Two shells make up the right arm of a toy robot, and this is the outer one, made 200,000 times a year; it must survive drops from 0.9 m and a 67 N pull outward along the shoulder axis. Measured outward from the robot's middle, and from the shoulder axis, the seam with the inner shell lies at 45 mm down to 14.5 mm below the axis, then slants to 50 mm at 38.2 mm below; a 2.6 mm tapping screw comes through on the axis with its tip at 49.5 mm, and a 2.3 mm one 23 mm behind and 31.5 mm below, with its tip at 53.2 mm. The wrist's centre is 50 mm out, 20.6 mm behind and 41.2 mm below, where a fist with a 10 × 9.2 mm neck and a 12.6 mm flange, 1.8 mm above that centre, must be held without turning, and the packing ends 70 mm from the middle.

Parting on the slanted seam lets this ABS shell leave a plain two-part mould while the forearm still splays outward. The walls are 1.5 to 1.6 mm, with armour in 0.4 to 0.6 mm relief.

The shoulder is half a 27.4 mm ball, and the upper arm leans 48 degrees back from the forearm, which brings the wrist to its place.

The pull comes in through the shoulder screw, so a cored boss runs from the ball's wall to the seam and ends in a 1 mm spigot. About 3.1 mm of full thread is engaged: 67 N / (π × 2.6 × 3.1 mm) = 2.6 MPa. The spigots on both bosses also line up the shells.

At the wrist, a wall 1.65 mm thick has half of a rectangular opening, 10.3 mm wide at the seam. It fits round the fist's neck under the flange, so the fist can neither pull out nor turn.

CAD program (CadQuery, mm):

```python
"""Right arm outer."""

import math
import cadquery as cq

WALL = 1.6
DRAFT = 1.0
RIB_DRAFT, SHUT_OFF = 0.6, 4  # the second is the lean of an opening where the halves of its mould shut on each other
LEAN, RIB_LEAN = math.tan(math.radians(DRAFT)), math.tan(math.radians(RIB_DRAFT))
BALL_X = 45
FOREARM = [(-39, 9, 32.4, 11.8, 0.35, 0.35), (-29, 9.8, 33.6, 12.2, 0.3, 0.35), (-22, 11.6, 33.8, 11.8, 0.2, 0.2), (-16.5, 13.4, 32, 10, 0.1, 0.1), (-13, 16.4, 28.8, 6.6, 0, 0), (-11.6, 20, 25, 2.6, 0, 0)]
UPPER_ARM = [(5, -6.8, 9.4, 8.2, 0.4, 0.4), (17, -6.4, 9, 8, 0.4, 0.4), (27, -6.2, 8.4, 7.8, 0.4, 0.4)]
DELTOID = [(1, -12.6, 12.6, 10.6, 0.1, 0.1), (7, -12.8, 12.6, 10.8, 0.1, 0.1), (13, -11.6, 11, 10, 0.1, 0.1), (15.2, -10, 9.8, 9.2, 0.1, 0.1), (16.4, -6, 6.6, 6.6, 0.1, 0.1)]
BALL_D, CAP_X, CAP_D, UPPER_ARM_ANGLE = 27.4, 58.6, 11, 48
WRIST_X, WRIST_Y, WRIST_Z, CUFF_D, SPLAY_Z0, SPLAY_Z1 = 50, 20.6, -41.2, 22, -14.5, -38.2
ARM_STRIP_W, WRIST_BAND_W = 4.8, 2.4
SCREW = 2.6
SMALL_SCREW = 2.3
SPIGOT = 1  # depth of a boss's tip in the other shell
ARM_SCREW_Y, ARM_SCREW_Z = 23, -31.5
FIST_NECK = (9.2, 10)
WRIST_WALL = 1.7


def beyond(point, normal):
    """All that lies on one side of a plane."""
    return cq.Workplane(cq.Plane(origin=point, normal=normal)).rect(600, 600).extrude(300)


def turned(profile, origin):
    """A profile of (radius, height), revolved about the x direction through the origin."""
    return cq.Workplane("XY", origin=origin).polyline([(h, r) for r, h in profile]).close().revolve(360, (0, 0, 0), (1, 0, 0))


def screw_boss(origin, d, length=40):
    """A boss for a tapping screw, cored all the way; it widens from the origin toward the wall that carries it."""
    return turned([(0.4 * d, 0), (d, 0), (d + length * LEAN, length), (0.4 * d - length * RIB_LEAN, length)], origin)


def spigot(origin, d):
    """The tip of a screw boss, which locates in the other shell."""
    return turned([(0.4 * d, 0), (d, 0), (d - 0.02, 0.3 - SPIGOT), (d - 0.3, -SPIGOT), (0.4 * d + 0.3, -SPIGOT), (0.4 * d, 0.3 - SPIGOT)], origin)


def stations(rows, count):
    """Rows at even steps, on curves that pass through the given rows and never overshoot them."""
    steps = [math.hypot(b[0] - a[0], max(abs(v - u) for u, v in zip(a[1:4], b[1:4]))) for a, b in zip(rows, rows[1:])]
    rates = [[(v - u) / h for u, v in zip(a, b)] for a, b, h in zip(rows, rows[1:], steps)]
    slopes = [rates[0], *([2 * p * q / (p + q) if p * q > 0 else 0 for p, q in zip(a, b)] for a, b in zip(rates, rates[1:])), rates[-1]]
    out = []
    for i in range(count):
        s, k = i * sum(steps) / (count - 1), 0
        while k < len(steps) - 1 and s > steps[k]:
            s, k = s - steps[k], k + 1
        t, h = s / steps[k], steps[k]
        out.append([(1 + 2 * t) * (1 - t) ** 2 * a + t * (1 - t) ** 2 * h * p + t * t * (3 - 2 * t) * b + t * t * (t - 1) * h * q for a, b, p, q in zip(rows[k], rows[k + 1], slopes[k], slopes[k + 1])])
    return out


def hull(rows, inset, place, count, past):
    """Half a lofted skin, set in by inset and running a little past its seam. place(across, deep, along) gives a point."""
    rows, wires = stations(rows, count), []
    for k, (t, a0, a1, deep, full0, full1) in enumerate(rows):
        before, after = rows[max(k - 1, 0)], rows[min(k + 1, count - 1)]
        slopes = [way * (after[i] - before[i]) / (after[0] - before[0]) for i, way in ((1, -1), (2, 1), (3, 1))]
        mean = sum(slopes) / 3
        shift = inset * mean / math.hypot(1, mean)
        grow = [s * shift - inset * math.hypot(1, s) for s in slopes]
        a0, a1, deep = a0 - grow[0], a1 + grow[1], deep + grow[2] + past
        middle, half, poles = (a0 + a1) / 2, (a1 - a0) / 2, []
        for way, full, slope in ((-1, full0, slopes[0]), (1, full1, slopes[1])):
            rise, shoulder = 0.63 + 0.43 * full, 0.5 + 0.42 * full
            lean = 1.5 * LEAN * rise * deep * min(math.hypot(1, slope), 4)
            poles += [(middle + way * half, 0), (middle + way * (half - lean), rise * deep), (middle + way * shoulder * half, (1.6 - rise / 2) * deep)][::-way]
        points = [cq.Vector(*place(a, d - past, t + shift)) for a, d in poles]
        wires.append(cq.Wire.assembleEdges([cq.Edge.makeBezier(points), cq.Edge.makeLine(points[-1], points[0])]))
    return cq.Workplane(obj=cq.Solid.makeLoft(wires))


def arm_seam_x(z):
    """The forearm splays outward, and the seam with it."""
    return BALL_X + (WRIST_X - BALL_X) * (z - SPLAY_Z0) / (SPLAY_Z1 - SPLAY_Z0)


def inner_half_space():
    """All on the inner side of the arm's seam."""
    outline = [(BALL_X, 90), (BALL_X, SPLAY_Z0), (WRIST_X, SPLAY_Z1), (WRIST_X, -120), (BALL_X - 90, -120), (BALL_X - 90, 90)]
    return cq.Workplane("XZ").polyline(outline).close().extrude(100, both=True)


def forearm(inset):
    return hull(FOREARM, inset, lambda y, deep, z: (arm_seam_x(z) + deep, y, z), 12, 0.9).cut(inner_half_space())


def upper_arm(rows, inset):
    c, s = math.cos(math.radians(UPPER_ARM_ANGLE)), math.sin(math.radians(UPPER_ARM_ANGLE))
    return hull(rows, inset, lambda a, deep, t: (BALL_X + deep, t * s + a * c, a * s - t * c), 2 * len(rows) - 2, 1.6).cut(inner_half_space())


def shoulder_ball(inset):
    """Half the ball, which ends in a cap."""
    r = BALL_D / 2 - inset
    return (
        cq.Workplane("XY", origin=(BALL_X, 0, 0))
        .moveTo(0, r)
        .threePointArc((6.4 - inset / 2, r - 1.9 + inset / 10), (11.8 - inset, CAP_D / 2 + 1.2 - inset / 2))
        .lineTo(11.9 - inset, CAP_D / 2 + 0.3 - inset)
        .lineTo(CAP_X - BALL_X - inset, CAP_D / 2 - 0.7 - inset)
        .lineTo(CAP_X - BALL_X - inset, 0)
        .lineTo(0, 0)
        .close()
        .revolve(360, (0, 0, 0), (1, 0, 0))
    )


def cuff(inset=0, end=0.05):
    ring = cq.Workplane("XY", origin=(WRIST_X - 0.3, WRIST_Y, WRIST_Z - 1)).circle(CUFF_D / 2 - inset).extrude(7)
    return ring.cut(beyond((WRIST_X, 0, WRIST_Z + end), (LEAN, 0, -1))).cut(inner_half_space())


def arm_skin():
    guard = (
        cq.Workplane("YZ", origin=(25, 0, 0))
        .moveTo(8, -25.6)
        .spline([(15, -26), (21, -27.4)], includeCurrent=True)
        .lineTo(24, -30)
        .lineTo(37, -31)
        .lineTo(37, -10)
        .lineTo(22, -10)
        .spline([(19, -19), (14, -22.6), (8, -23)], includeCurrent=True)
        .close()
        .extrude(50)
    )
    strip = cq.Workplane("XY", origin=(BALL_X, 5, -10)).box(ARM_STRIP_W, 70, 60)
    return (
        forearm(0)
        .union(forearm(-0.6).intersect(guard))
        .union(forearm(-0.4).intersect(beyond((WRIST_X, 0, SPLAY_Z1 + WRIST_BAND_W), (-LEAN, 0, -1))))
        .cut(beyond((WRIST_X, 0, SPLAY_Z1 + 0.1), (LEAN, 0, -1)))
        .union(cuff())
        .union(upper_arm(UPPER_ARM, 0))
        .union(upper_arm(UPPER_ARM, -0.5).intersect(strip))
        .union(upper_arm(DELTOID, 0))
        .union(shoulder_ball(0))
    )


# Where the forearm's screw boss meets its tube, clear of the slanting seam.
ARM_SCREW = (arm_seam_x(ARM_SCREW_Z) - 1, ARM_SCREW_Y, ARM_SCREW_Z)
BALL = (BALL_X, 0, 0)


def arm_outside():
    return (
        arm_skin()
        .union(screw_boss(ARM_SCREW, SMALL_SCREW, 3))
        .union(spigot(ARM_SCREW, SMALL_SCREW))
        .union(spigot(BALL, SCREW))
    )


def arm_inside():
    neck = (
        cq.Workplane("YZ", origin=(WRIST_X - 1, WRIST_Y, WRIST_Z + 1))
        .rect(FIST_NECK[1] + 0.45, 4)
        .extrude(FIST_NECK[0] / 2 + 1.15, taper=SHUT_OFF)
    )
    return (
        forearm(WALL - 0.1)
        .cut(beyond((WRIST_X, 0, SPLAY_Z1 + 1.7), (LEAN, 0, -1)))
        .union(cuff(WALL, WRIST_WALL))
        .union(neck)
        .union(upper_arm([*UPPER_ARM[:-1], (UPPER_ARM[-1][0] - 1.5, *UPPER_ARM[-1][1:])], WALL))
        .union(upper_arm(DELTOID, WALL))
        .union(shoulder_ball(WALL))
        .cut(screw_boss(BALL, SCREW, 15))
        .cut(screw_boss(ARM_SCREW, SMALL_SCREW, 16))
    )


def make_left_arm_outer():
    return arm_outside().cut(arm_inside())


result = make_left_arm_outer().mirror("YZ")
```
